Before pumping starts, the user winds this part up by hand until it touches the axle; it then carries 216 kN. It must not turn back under load. Its top enters a 50 mm locating cup and must not slip on greasy steel. It runs in the jack's hollow ram. Measured down from the ram's top seat, there is a plain 32.8 mm recess to 12 mm, then a stub form of the thread Tr32x6, with a 27.6 mm bore, to 48 mm. The seat is flat from 33.8 mm outward, within a rim of 43 mm bore. Travel is 60 mm, ended by a 30 mm washer on an M10x16 bolt at the lower end. Above the seat there are 11 mm of headroom. 60,000 are made each year, and they live outdoors.

Screw and saddle are one 42CrMo4 forging, turned, threaded, and hardened and tempered. One piece saves a joint under 216 kN.

The shank is 108 mm long: 12 mm of recess, 36 mm of thread and 60 mm of travel. Its 27 mm core has 573 mm², so it carries 377 MPa. A 6 mm pitch on this diameter climbs at less than 4 degrees, which locks by friction.

The saddle is 42 mm across and 11 mm high. It enters the cup and still fits inside the ram's rim. Wound home, it rests on 360 mm², or 600 MPa. The 0.8 mm radius under the head clears the seat's inner edge.

Crossed 120 degree grooves, 1.2 mm deep at 6 mm pitch, leave teeth that grip. Their tops are only about 90 mm² in all, so at full load on a flat face they bite in and flatten. The tail is tapped M10 for the stop bolt.

The part in CadQuery (millimetres):

```python
"""Extension screw. The saddle's underside is z = 0."""

import math
import cadquery as cq

SCREW_TRAVEL = 60
DRILL_POINT = 118
RAM_RECESS = 12
NUT_L = 36
SCREW_D, PITCH, THREAD_DEPTH, THREAD_TIP, THREAD_ANGLE, CREST_PLAY = 32, 6, 2.5, 2.4, 30, 0.3
THREAD_END, THREAD_RUN_OUT = -6.5, 2.4  # the groove is at full depth up to THREAD_END, and runs out behind
TAIL_CHAMFER, UNDER_HEAD_R = 2, 0.8
BOLT_D = 10
BOLT_PITCH = 1.5
BOLT_L = 16
BOLT_HOLE_L = 24
SADDLE_D, SADDLE_SEAT_D, SADDLE_H, SADDLE_R = 42, 40, 11, 2.5
TOOTH_PITCH, TOOTH_H, TOOTH_ANGLE, GROOVES = 6, 1.2, 120, 6
SCREW_L = RAM_RECESS + NUT_L + SCREW_TRAVEL
CORE_D = SCREW_D - 2 * THREAD_DEPTH


def tan(degrees):
    return math.tan(math.radians(degrees))


def point_length(d):
    """Length of a drill's point."""
    return d / 2 / tan(DRILL_POINT / 2)


def drilled(d, depth):
    """The room that a twist drill leaves above the screw's tail; depth is to its tip."""
    return (
        cq.Workplane("XZ", origin=(0, 0, -SCREW_L))
        .polyline([(0, 0), (d / 2, 0), (d / 2, depth - point_length(d)), (0, depth)])
        .close()
        .revolve(360, (0, 0, 0), (0, 1, 0))
    )


def thread_groove(root_r, z, turns, run_out):
    """Turns of a trapezoidal groove from height z downward. Above z it runs out."""
    high = THREAD_DEPTH + CREST_PLAY
    mouth = THREAD_TIP / 2 + high * tan(THREAD_ANGLE / 2)

    def groove(path):
        return (
            cq.Workplane("XZ")
            .polyline([(root_r, -THREAD_TIP / 2), (root_r + high, -mouth), (root_r + high, mouth), (root_r, THREAD_TIP / 2)])
            .close()
            .sweep(path, isFrenet=True)
        )

    turn = groove(cq.Wire.makeHelix(PITCH, PITCH, root_r))
    # on a cone, the helix's height is measured along the slope
    cone_angle = math.degrees(math.atan(high / run_out))
    end = groove(cq.Wire.makeHelix(PITCH, math.hypot(run_out, high), root_r, angle=cone_angle))
    return [turn.translate((0, 0, z - (k + 1) * PITCH)) for k in range(turns)] + [end.translate((0, 0, z))]


saddle_section = (
    cq.Sketch()
    .arc((SADDLE_SEAT_D / 2, 0), (SADDLE_D / 2, SADDLE_H / 2), (SADDLE_SEAT_D / 2, SADDLE_H))
    .segment((0, SADDLE_H))
    .segment((0, 0))
    .close()
    .assemble()
    .vertices(">X and >Y")
    .fillet(SADDLE_R)
)

shank = cq.Workplane("XY").circle(SCREW_D / 2).extrude(-SCREW_L).faces("<Z").edges().chamfer(TAIL_CHAMFER)

screw = (
    cq.Workplane("XZ")
    .placeSketch(saddle_section)
    .revolve(360, (0, 0, 0), (0, 1, 0))
    .union(shank)
    .edges(cq.selectors.BoxSelector((-SCREW_D / 2 - 1, -SCREW_D / 2 - 1, -1), (SCREW_D / 2 + 1, SCREW_D / 2 + 1, 1), boundingbox=True))
    .fillet(UNDER_HEAD_R)
)

tooth_grooves = (
    cq.Sketch()
    .rarray(TOOTH_PITCH, 1, GROOVES, 1)
    .polygon([(0, 0), (TOOTH_H * tan(TOOTH_ANGLE / 2), TOOTH_H), (-TOOTH_H * tan(TOOTH_ANGLE / 2), TOOTH_H), (0, 0)])
)
for plane in ("XZ", "YZ"):  # crossed grooves leave the teeth
    screw = screw.cut(
        cq.Workplane(plane, origin=(0, 0, SADDLE_H - TOOTH_H)).placeSketch(tooth_grooves).extrude(SADDLE_D, both=True)
    )

for turn in thread_groove(CORE_D / 2, THREAD_END, math.ceil(SCREW_L / PITCH), THREAD_RUN_OUT):
    screw = screw.cut(turn)

screw = screw.cut(drilled(BOLT_D - BOLT_PITCH, BOLT_HOLE_L))
screw = screw.cut(cq.Workplane("XY", origin=(0, 0, -SCREW_L)).circle(BOLT_D / 2).extrude(BOLT_L + 1))

result = screw
```
